We need 50,000 front housings a year for a shaft encoder; heights run rearward from the face against the bracket, angles from the optics. The housing centres 5 mm deep in a 30 H7 bore, takes three M3 screws on a 40 circle at 60, 180 and 300°, and holds two 8 × 22 × 7 bearings starting at −4.5 and 7, with a 1 mm high wave spring (21.6 × 17.8) ahead of the rear one; they bring 217 and 119 N sideways and 24.5 N axially. Behind, it carries an LED holder at 9.7 (M2 screws at x 16.8, y ±7.2; 1.2 pegs at x 21.2, y ±3.9), a board at 22 (three M2 on a 41.8 circle, same angles as the M3), and a cover with a 47.6 bore from 3 to 10.5 (radial M2 at height 6.3; 80, 200, 320°), all clear of a 37 disc spinning at 20.

At 50,000 a year a die pays, so the body is die cast in A380 and machined where it fits. Pilot, face and both 22.02 bearing seats are finished in one chucking, which keeps the shaft square to the bracket.

A step of 19 bore, from 2.5 to 6, stops the front bearing and backs the spring. The seats are slip fits for bonding, so the balls aren't pinched. A groove 0.2 deep at the pilot's root leaves no corner radius there, so the bracket lies flat.

Pockets behind the flange keep the walls even. They leave 6 mm lugs, ribbed to the bearing boss, for M3 threads 7 deep. Three drafted posts rise from the spigot to the board; at the disc's height they stand 0.47 outside its rim. The holder gets a milled land at 9.7 with two 1.25 peg holes. The spigot is 47.54 across, leaving the cover 0.06 of play.

The part in FreeCAD (millimetres):

```python
"""Flange body."""

import math
import FreeCAD as App
import Part
from FreeCAD import Vector

BODY_D, FLANGE_T, EDGE = 50, 3, 0.5
PILOT_D, PILOT_H, PILOT_EDGE = 29.99, 5, 1  # 30 h7, centres the encoder in its bracket
RELIEF_D, RELIEF_DEEP = 33.2, 0.2  # groove at the pilot's root
MOUNT_PCD, MOUNT_AT, MOUNT_SINK = 40, 60, 4
M3 = dict(d=3, pitch=0.5, thread=7, drill=8.5)  # ISO 261
M2 = dict(d=2, pitch=0.4, thread=4.8, drill=5.7)
SPIGOT_D, SPIGOT_BORE, SPIGOT_TOP = 47.54, 40, 10
BOSS_D, BOSS_TOP, STEP_D = 26, 14.5, 19  # a step in the bore spaces the bearings
SEAT_D = 22.02  # G7, a bonded slip fit for ISO 15 size 608
LUG_D, PAD_D, RIB_T, LAND_R = 6, 4.8, 2, 3
POST_PCD, POST_W, POST_T = 41.8, 7, 4.2
STOCK, DRAFT, CAST_R = 0.5, 2, 0.8  # of the casting
BEARING_D = 22
BEARING_W = 7
FRONT_Z, REAR_Z = -4.5, 7  # the bearings' front faces
WAVE_H = 1
STEP_Z, WAVE_Z, COLLAR_Z = FRONT_Z + BEARING_W, REAR_Z - WAVE_H, REAR_Z + BEARING_W
COLLAR_T = 1
COLLAR_TOP = COLLAR_Z + COLLAR_T
SHIM_T = 0.5
HUB_L = 4.5
FOIL = 0.1
OPTIC_R = 16.8
CHIP_H = 1.5
CHIP_GAP = 0.4
HOLDER_Z = 9.7
HOLDER_SPAN = 14.4
PEG_HOLE = 1.25
PEG_DRILL = 2
PEGS = [(4.4, 3.9), (4.4, -3.9)]
HUB_Z = COLLAR_TOP + SHIM_T
DISC_Z = HUB_Z + HUB_L
BOARD_Z = DISC_Z + FOIL + CHIP_GAP + CHIP_H
SCREW_L = 5
SCREW_Z = 6.3
SCREW_AT = 80
SINK_HOLE = 2.6
AXIS, X, Z = Vector(0, 0, 0), Vector(1, 0, 0), Vector(0, 0, 1)


def lean(length, degrees=DRAFT):
    return length * math.tan(math.radians(degrees))


def polar(r, degrees, z=0):
    return Vector(r * math.cos(math.radians(degrees)), r * math.sin(math.radians(degrees)), z)


def thirds(first):
    return [first + 120 * k for k in range(3)]


POSTS = [polar(POST_PCD / 2, a) for a in thirds(MOUNT_AT)]
PADS = [Vector(OPTIC_R, side * HOLDER_SPAN / 2, 0) for side in (1, -1)]


def turned(*points):
    """A solid of revolution about Z from the (r, z) points of its section."""
    corners = [Vector(r, 0, z) for r, z in points]
    return Part.Face(Part.makePolygon(corners + corners[:1])).revolve(AXIS, Z, 360)


def tapped_hole(d, pitch, thread, drill):
    """A blind thread with its tap drill, from z = 0 downward."""
    core = (d - pitch) / 2
    return turned((0, 0), (0, -drill - lean(core, 31)), (core, -drill), (core, -thread), (d / 2, -thread), (d / 2, 0))


def arc(centre, start, end, turn):
    """An arc from start to end, counterclockwise if turn is 1, clockwise if it is -1."""
    a, b = (math.atan2(p.y - centre.y, p.x - centre.x) for p in (start, end))
    half = turn * ((b - a) * turn % (2 * math.pi)) / 2
    middle = centre + polar(start.distanceToPoint(centre), math.degrees(a + half))
    return Part.Arc(start, middle, end).toShape()


def pocket_outline(hub, first, pads, inset):
    """The rounded outline of the pocket between the lug at the angle first and the next lug."""
    corner_r = 1.5 * CAST_R
    last, mount = first + 120, MOUNT_PCD / 2
    # the corners' centres lie at these distances from the walls' centres
    outer, inner = SPIGOT_BORE / 2 - corner_r, hub + corner_r
    lug, pad, rib = (t / 2 + corner_r for t in (LUG_D, PAD_D, RIB_T))

    def aside(distance, reach):
        return math.degrees(math.acos((outer**2 + distance**2 - reach**2) / (2 * outer * distance)))

    at_lug = aside(mount, lug)
    rib_end = mount - math.sqrt(lug**2 - rib**2)
    end_r, at_end = math.hypot(rib_end, rib), math.degrees(math.atan2(rib, rib_end))
    at_hub = math.degrees(math.asin(rib / inner))

    # each corner's centre and the wall after it: an arc's centre and turn, or a rib's direction and 0
    bore = (AXIS, 1)
    corners = [(polar(outer, first + at_lug), bore)]
    for p in pads:
        angle, at_pad = math.degrees(math.atan2(p.y, p.x)), aside(p.Length, pad)
        corners += [(polar(outer, angle - at_pad), (p, -1)), (polar(outer, angle + at_pad), bore)]
    corners += [
        (polar(outer, last - at_lug), (polar(mount, last), -1)),
        (polar(end_r, last - at_end), (polar(1, last + 90), 0)),
        (polar(inner, last - at_hub), (AXIS, -1)),
        (polar(inner, first + at_hub), (polar(1, first - 90), 0)),
        (polar(end_r, first + at_end), (polar(mount, first), -1)),
    ]

    def touch(corner, wall):
        point, turn = wall
        toward = (corner - point).normalize() * turn if turn else point
        return corner + toward * (corner_r - inset)

    edges = []
    for i, (corner, wall) in enumerate(corners):
        start, end = touch(corner, corners[i - 1][1]), touch(corner, wall)
        following = touch(corners[(i + 1) % len(corners)][0], wall)
        edges.append(arc(corner, start, end, 1))
        if wall[1]:
            edges.append(arc(wall[0], end, following, wall[1]))
        else:
            edges.append(Part.LineSegment(end, following).toShape())
    return Part.Wire(edges)


def pocket(hub, first, pads=()):
    """A drafted pocket with a rounded floor."""
    floor = pocket_outline(hub, first, pads, lean(SPIGOT_TOP - FLANGE_T)).translated(Vector(0, 0, FLANGE_T))
    mouth = pocket_outline(hub, first, pads, 0).translated(Vector(0, 0, SPIGOT_TOP))
    solid = Part.makeLoft([floor, mouth], True, True)
    return solid.makeFillet(CAST_R, [e for e in solid.Edges if abs(e.CenterOfMass.z - FLANGE_T) < 0.1])


def post_outline(inset, z):
    """The slot-shaped outline of a post on the x axis."""
    x, y, r = POST_PCD / 2, (POST_W - POST_T) / 2, POST_T / 2 - inset
    a, b, c, d = Vector(x + r, -y, z), Vector(x + r, y, z), Vector(x - r, y, z), Vector(x - r, -y, z)
    return Part.Wire([
        Part.LineSegment(a, b).toShape(),
        Part.Arc(b, Vector(x, y + r, z), c).toShape(),
        Part.LineSegment(c, d).toShape(),
        Part.Arc(d, Vector(x, -y - r, z), a).toShape(),
    ])


def body_casting():
    """The flange body as it leaves the die."""
    nose, back, low, high = -PILOT_H - STOCK, FLANGE_T + STOCK, STEP_Z - STOCK, WAVE_Z + STOCK
    pilot, rim, spigot = (d / 2 + STOCK for d in (PILOT_D, BODY_D, SPIGOT_D))
    bore, step = BEARING_D / 2 - STOCK / 2, STEP_D / 2 - STOCK / 2
    root = BOSS_D / 2 + lean(BOSS_TOP - SPIGOT_TOP)
    pilot_root = pilot + lean(PILOT_H)
    casting = turned(
        (bore, nose), (pilot, nose), (pilot_root, -STOCK), (rim, -STOCK), (rim + lean(back + STOCK), back),
        (spigot + lean(SPIGOT_TOP - back), back), (spigot, SPIGOT_TOP), (root, SPIGOT_TOP), (BOSS_D / 2, BOSS_TOP),
        (bore, BOSS_TOP), (bore - lean(BOSS_TOP - high), high), (step - lean(high - low), high), (step, low),
        (bore - lean(low - nose), low))
    casting = casting.makeFillet(CAST_R, [
        e for e in casting.Edges
        if isinstance(e.Curve, Part.Circle) and abs(e.Curve.Radius - pilot_root) < 1e-4 and abs(e.CenterOfMass.z + STOCK) < 1e-4])

    # pockets leave ribbed lugs for the mounting threads, and pads for the emitter holder
    hub = root + CAST_R / 2
    before, opposite, after = thirds(MOUNT_AT)
    casting = casting.cut([pocket(hub, before), pocket(hub, opposite), pocket(hub, after, PADS[::-1])])

    # posts for the board
    top = BOARD_Z + STOCK
    post = Part.makeLoft([post_outline(0, SPIGOT_TOP), post_outline(lean(top - SPIGOT_TOP, DRAFT / 2), top)], True, True)
    return casting.fuse([post.rotated(AXIS, Z, a) for a in thirds(MOUNT_AT)]).removeSplitter()


rim, pilot, seat = BODY_D / 2, PILOT_D / 2, SEAT_D / 2

# the turned outline
outline = turned(
    (seat, EDGE - PILOT_H), (seat + EDGE, -PILOT_H), (pilot - PILOT_EDGE, -PILOT_H), (pilot, PILOT_EDGE - PILOT_H),
    (pilot, RELIEF_DEEP), (RELIEF_D / 2, RELIEF_DEEP), (RELIEF_D / 2, 0), (rim - EDGE, 0), (rim, EDGE), (rim, FLANGE_T),
    (SPIGOT_D / 2, FLANGE_T), (SPIGOT_D / 2, SPIGOT_TOP - EDGE), (SPIGOT_D / 2 - EDGE, SPIGOT_TOP), (SPIGOT_D / 2 - EDGE, BOARD_Z),
    (seat + EDGE, BOARD_Z), (seat + EDGE, BOSS_TOP), (seat, BOSS_TOP - EDGE), (seat, WAVE_Z), (STEP_D / 2, WAVE_Z),
    (STEP_D / 2, STEP_Z), (seat, STEP_Z))
body = body_casting().common(outline)

mounts = [polar(MOUNT_PCD / 2, a) for a in thirds(MOUNT_AT)]
mount_hole = tapped_hole(**M3).rotated(AXIS, X, 180)
body = body.cut([mount_hole.translated(p) for p in mounts])
body = body.cut([Part.makeCone(MOUNT_SINK / 2, 0, MOUNT_SINK / 2, p) for p in mounts])

# milled land for the emitter holder
land = Part.makeBox(4 * LAND_R, HOLDER_SPAN + 2 * LAND_R, SPIGOT_TOP - HOLDER_Z,
                    Vector(OPTIC_R - LAND_R, -HOLDER_SPAN / 2 - LAND_R, HOLDER_Z))
land = land.makeFillet(LAND_R, [e for e in land.Edges if e.Length < 1])
body = body.cut(land)
body = body.cut([Part.makeCylinder(PEG_HOLE / 2, PEG_DRILL, Vector(OPTIC_R + x, y, HOLDER_Z - PEG_DRILL)) for x, y in PEGS])

small_hole = tapped_hole(**M2)
body = body.cut([small_hole.translated(p + Vector(0, 0, BOARD_Z)) for p in POSTS]
                + [small_hole.translated(p + Vector(0, 0, HOLDER_Z)) for p in PADS])

# threads for the cover screws, their cutters run out past the spigot
screw = Part.makeCylinder(M2["d"] / 2, SCREW_L + 1, Vector(SPIGOT_D / 2 - SCREW_L, 0, SCREW_Z), X)
sink = Part.makeCone(0, SINK_HOLE, SINK_HOLE, Vector(SPIGOT_D / 2 - SINK_HOLE / 2, 0, SCREW_Z), X)
body = body.cut([screw.rotated(AXIS, Z, a) for a in thirds(SCREW_AT)])
body = body.cut([sink.rotated(AXIS, Z, a) for a in thirds(SCREW_AT)])

result = body.removeSplitter()
Part.show(result)
```
